Two ball bearings, each 90 mm outside and 20 wide, carry the rotor of an air taxi's motor. They sit in a hub of aluminium 7075, between 10 and 50 mm from its lower mouth, against a shoulder at 50. The motor can reach 105 °C, and aluminium then grows away from the bearings' steel rings, which would let them creep. A sleeve is wanted that keeps their seat true and tight, hot or cold. The hub will be bored to suit it, but four M5 threads stand round the seat on a 110 mm circle and need some metal inside them. The bearings go in from the mouth. Thirteen motors an aircraft make 650 sleeves a year.

The seat should grow as the bearings do, so the sleeve is steel; plain C45 is enough. It is turned from tube in two set-ups and phosphated.

Its outside is 98 mm, which leaves 3.5 mm of aluminium inside the M5 threads and a wall of 4 mm. The hub is bored 0.1 mm smaller and the sleeve is shrunk in. Aluminium outgrows steel by about 12 millionths per degree: over 85 degrees on 98 mm that is 0.1 mm, so the grip lasts just to 105 °C.

Shrinking squeezes the bore, and not evenly. The bore is therefore turned to 89.7 mm, and the seat is ground last, in the hub, to 89.93 mm.

A seat of 89.98 mm, an N7 fit on the bearings, would be tight only when cold. The hub's wall round the sleeve is 13 mm thick and about as stiff as the sleeve (13 x 71 GPa against 4 x 210), so the sleeve takes half of the 0.1 mm: its bore is squeezed by 0.05 mm, and springs open again as the grip fades. At 105 °C the bearings' nip of 0.02 mm would have become 0.03 mm of play, and they could creep. The seat of 89.93 mm leaves a nip of 0.02 mm at 105 °C. Cold, the nip is 0.07 mm, so the bearings go into a warmed hub. It closes their outer rings by about 0.05 mm, and they must be ordered with that much more internal clearance.

The bearings' cover reaches into the sleeve's mouth with an aluminium spigot of 89.9 mm. That has 0.03 mm of room when cold, but outgrows the bore by 0.04 mm on the way to 105 °C. The cover's designer is asked to turn it to 89.85 mm.

The sleeve is 50 mm long, from the mouth to the shoulder. A 0.8 mm chamfer outside at the top helps it into the hub, and one inside at the mouth leads the bearings in.

The model, in build123d:

```python
"""Bearing liner."""

from functools import cache
from build123d import *

BEARING = (50, 90, 20)  # ISO 15, 7210
BEARING_Z = 10
LINER_D = 98


def turned(*points):
    """A body of revolution about z from its outline of (radius, z)."""
    with BuildPart() as body:
        with BuildSketch(Plane.XZ):
            Polygon(*points, align=None)
        revolve(axis=Axis.Z)
    return body.part


BEARING_TOP = BEARING_Z + 2 * BEARING[2]
LEAD_IN = 0.8
LINER_SEAT = BEARING[1] / 2 - 0.035  # as fitted, which leaves a nip of 0.02 at 105 C: the shrink closes the liner, so its bore is turned to 89.7 and its seat ground in the hub
LINER_OUTSIDE = [(LINER_D / 2, 0), (LINER_D / 2, BEARING_TOP - LEAD_IN), (LINER_D / 2 - LEAD_IN, BEARING_TOP)]
LINER_INSIDE = [(LINER_SEAT + LEAD_IN, 0), (LINER_SEAT, LEAD_IN), (LINER_SEAT, BEARING_TOP)]


@cache
def make_bearing_liner():
    return turned(*LINER_OUTSIDE, *LINER_INSIDE[::-1])


result = make_bearing_liner()
```
